- 800,000 a year, four to each toy quadcopter.
- Holds a small motor upright in a circuit board arm, from above.
- Datum: rotor axis and the board's top face. X runs outward along the arm, Z up.
- Motor: 6.0 mm can, 12 long, entering from below. Front face at Z 7.6, with a boss 2.2 across and 0.3 high. The can gets warm.
- Propeller hub: 3 mm across, turning from Z 8.3 up.
- Board: 1.0 ± 0.1 thick, bore 7.5, with two keyways on ±Y, 2.9 wide, reaching 4.55 from the axis.
- A lower holder closes on the board from below. On ±Y it has slots 3 mm wide, each with a downward-facing ledge at Z −3.0, inner radius 4.03, open below to Z −4.5.
- Pulling off a propeller lifts the motor with up to 25 N.
- Moulded bores scatter by 0.08 mm. No glue or screws.

At 800,000 a year this is an injection moulding, in nylon because part of it has to spring.

- Motor seat: a 6.1 mm bore with three crush ribs to 5.9, so the can is gripped despite the scatter. A 0.6 mm lip with a 4 mm hole stops the can and clears its boss.
- Board seat: a 9.7 mm flange on top, and a 0.9 mm spigot with four ribs to 7.6.
- Latch: two legs, 2.6 mm wide, pass the keyways and catch 0.35 mm under the ledges. They stand 0.42 mm off the can at the barb, so they can spring in. Against 25 N the barbs bear 25 / (2 × 0.35 × 2.6) ≈ 14 MPa.
- Strain: a straight leg would see 1.5 × 0.85 × 0.35 / 3.1² ≈ 4.6%. The taper lowers that. It is bent once, and needs a test.
- Windows on ±Y let air reach the can. Two side splits form them, with the barbs, and part along the posts.

The part in CadQuery (millimetres):

```python
"""Motor cage."""

import math
import cadquery as cq

BOARD_T = 1.0
RING_BORE = 7.5
KEYWAY_W = 2.9
MOTOR_D, MOTOR_L, MOTOR_Z = 6, 12, 7.6  # MOTOR_Z: its front face
CAGE_D, CAGE_TOP, CAGE_EDGE_R = 7.4, 8.2, 0.7
CAGE_BORE = MOTOR_D + 0.1  # between the ribs
CAN_GRIP = 0.1  # by which the crush ribs are tighter than the can
LIP_HOLE = 4
FLANGE_D, FLANGE_T, FLANGE_ROOT = 9.7, 0.6, 0.8  # thick at its rim and at the tube
CAGE_WINDOW_W, CAGE_WINDOW_Z, CAGE_WINDOW_R, CAGE_POST_W = 4.8, (1.2, 6.0), 0.4, 4.3
COLLAR_PAD_D, COLLAR_PAD_Z = 1.3, 6.8  # the round pad over each window
POST_PIP_D, POST_PIP_Z = 0.6, 6.2
SPIGOT_D, SPIGOT_L, SPIGOT_GAP = RING_BORE - 0.2, BOARD_T - 0.1, 4.2  # the gap frees the legs
SPIGOT_GRIP, SPIGOT_RIB_R = 0.1, 1  # four crush ribs, so much larger than the ring's bore
LEG_W, LEG_END, LEG_ROOT_R = KEYWAY_W - 0.3, -4.1, 0.25
LEG_INNER = (3.3, 3.42, 3.62)  # at root, barb and tip: the legs stand off the can, and spring in toward it
LEG_OUTER = (4.15, 4.0, 3.95)  # likewise: they taper, to bend evenly
BARB_R, BARB_Z, BARB_LAND = 4.38, -3.1, 0.15
SPLIT_LEAN = 0.04  # fall across faces that lie along the mould's pull
HUB_TOP = 15.3


def rounded_outline(plane, corners):
    """A closed outline through the corners (u, v, radius), of which the first is sharp."""
    points, count = [cq.Vector(u, v) for u, v, _ in corners], len(corners)
    outline = cq.Workplane(plane).moveTo(points[0].x, points[0].y)
    for k in range(1, count):
        radius = corners[k][2]
        before = (points[k] - points[k - 1]).normalized()
        after = (points[(k + 1) % count] - points[k]).normalized()
        back = radius * math.tan(before.getAngle(after) / 2)
        start, end = points[k] - before * back, points[k] + after * back
        outline = outline.lineTo(start.x, start.y)
        if radius:
            outline = outline.tangentArcPoint((end.x, end.y), relative=False)
    return outline.close()


def revolved(profile):
    """A solid of revolution about Z through the corners (r, z, radius)."""
    return rounded_outline("XZ", profile).revolve(360, (0, 0, 0), (0, 1, 0))


def ribbed(bore, across, start, full):
    """The bore with three flats, which leave crush ribs that rise from start to their full height, where they touch a circle of that size."""
    flats = across / 2
    sections = []
    for z, radius in ((start - 1, flats + 1), (start, flats + 0.15), (full, flats), (HUB_TOP + 1, flats)):
        half_side = radius * math.sqrt(3)
        corners = [(-2 * radius, 0, z), (radius, -half_side, z), (radius, half_side, z)]
        sections.append(cq.Wire.makePolygon([cq.Vector(*corner) for corner in corners], close=True))
    return cq.Workplane(obj=cq.Solid.makeLoft(sections, True)).intersect(bore)


def cage_bore():
    """The ribbed seat of the motor, with a lead-in and the hole in the lip."""
    r = CAGE_BORE / 2
    seat = revolved([(0, -SPIGOT_L, 0), (r + 0.2, -SPIGOT_L, 0), (r + 0.03, -SPIGOT_L + 0.3, 0), (r, MOTOR_Z, 0),
                     (LIP_HOLE / 2 + 0.02, MOTOR_Z, 0), (LIP_HOLE / 2, CAGE_TOP, 0), (0, CAGE_TOP, 0)])
    return ribbed(seat, MOTOR_D - CAN_GRIP, -0.4, FLANGE_T)


def leg_room():
    """What lies between the two legs."""
    root, barb, tip = LEG_INNER
    room = revolved([(0, LEG_END, 0), (tip, LEG_END, 0), (barb, BARB_Z, 0), (root, 0, LEG_ROOT_R), (0, 0, 0)])
    return room.intersect(cq.Workplane().box(SPIGOT_GAP, FLANGE_D, MOTOR_L))


def cage_window():
    """It runs straight out from the can, and opens wide at the sides of the posts."""
    near, post, far = CAGE_WINDOW_W / 2, CAGE_POST_W / 2, FLANGE_D / 2
    sill, head = CAGE_WINDOW_Z
    lean = far * math.tan(math.radians(1))
    half = [(near - 0.05, 0, 0), (near, 0.1 - post, 0.2), (CAGE_D / 2, -post - 0.1, 0), (CAGE_D / 2, -far, 0)]
    window = (
        cq.Workplane("YZ")
        .polyline([(0, sill), (-far, sill - lean), (-far, head + lean), (0, head)])
        .close()
        .extrude(CAGE_D, both=True)
        .intersect(rounded_outline("XY", half + [(-x, y, r) for x, y, r in half[::-1]]).extrude(CAGE_TOP))
    )
    sill_and_head = window.faces("<Z or >Z").edges()
    return sill_and_head.filter(lambda e: 0.1 < -e.Center().y < post + 0.2).fillet(CAGE_WINDOW_R)


r, spigot, rib, (root, neck, tip) = CAGE_D / 2, SPIGOT_D / 2, SPIGOT_RIB_R, LEG_OUTER
cage = revolved([(0, -SPIGOT_L, 0), (spigot - 0.2, -SPIGOT_L, 0), (spigot - 0.03, -SPIGOT_L + 0.3, 0), (spigot, 0, 0), (FLANGE_D / 2, 0, 0), (FLANGE_D / 2, FLANGE_T - 0.05, 0.2),
                 (r, FLANGE_ROOT, 0.4), (r - 0.05, CAGE_TOP - SPLIT_LEAN, CAGE_EDGE_R), (LIP_HOLE / 2, CAGE_TOP, 0), (0, CAGE_TOP, 0)])

# crush ribs on the spigot, each with a lead-in
crush_rib = revolved([(0, -SPIGOT_L, 0), (rib - 0.37, -SPIGOT_L, 0), (rib, -SPIGOT_L + 0.35, 0), (rib, 0, 0), (0, 0, 0)])
crush_rib = crush_rib.rotate((0, 0, 0), (0, 0, 1), 180).val()
cage = cage.union(
    cq.Workplane()
    .polarArray((RING_BORE + SPIGOT_GRIP) / 2 - rib, 45, 360, 4)
    .eachpoint(lambda loc: crush_rib.moved(loc))
)
cage = cage.cut(cq.Workplane().box(SPIGOT_GAP, FLANGE_D, BOARD_T).translate((0, 0, -BOARD_T / 2)))

# two legs, which key it in the board and carry the barbs for the lower holder
legs = revolved([(0, LEG_END, 0), (tip, LEG_END, 0), (BARB_R, BARB_Z - BARB_LAND, 0), (BARB_R, BARB_Z, 0), (neck, BARB_Z, 0), (root, 0, LEG_ROOT_R),
                 (root + 2 * LEG_ROOT_R, 0, 0), (root + 2 * LEG_ROOT_R, FLANGE_T / 2, 0), (0, FLANGE_T / 2, 0)])
cage = cage.union(legs.intersect(cq.Workplane().box(LEG_W, FLANGE_D, MOTOR_L)))

pads = cq.Workplane("XZ").center(0, COLLAR_PAD_Z).circle(COLLAR_PAD_D / 2).extrude(r + 0.03, both=True)
pips = (
    cq.Workplane(cq.Plane((0, 0, POST_PIP_Z), (0, 1, 0), (0, 0, 1)))
    .pushPoints([(0, side * (r - POST_PIP_D / 3)) for side in (1, -1)])
    .sphere(POST_PIP_D / 2)
)
cage = cage.union(pads).union(pips)

cage = cage.cut(cage_bore()).cut(leg_room())
window = cage_window()
cage = cage.cut(window).cut(window.mirror("XZ"))

result = cage
```
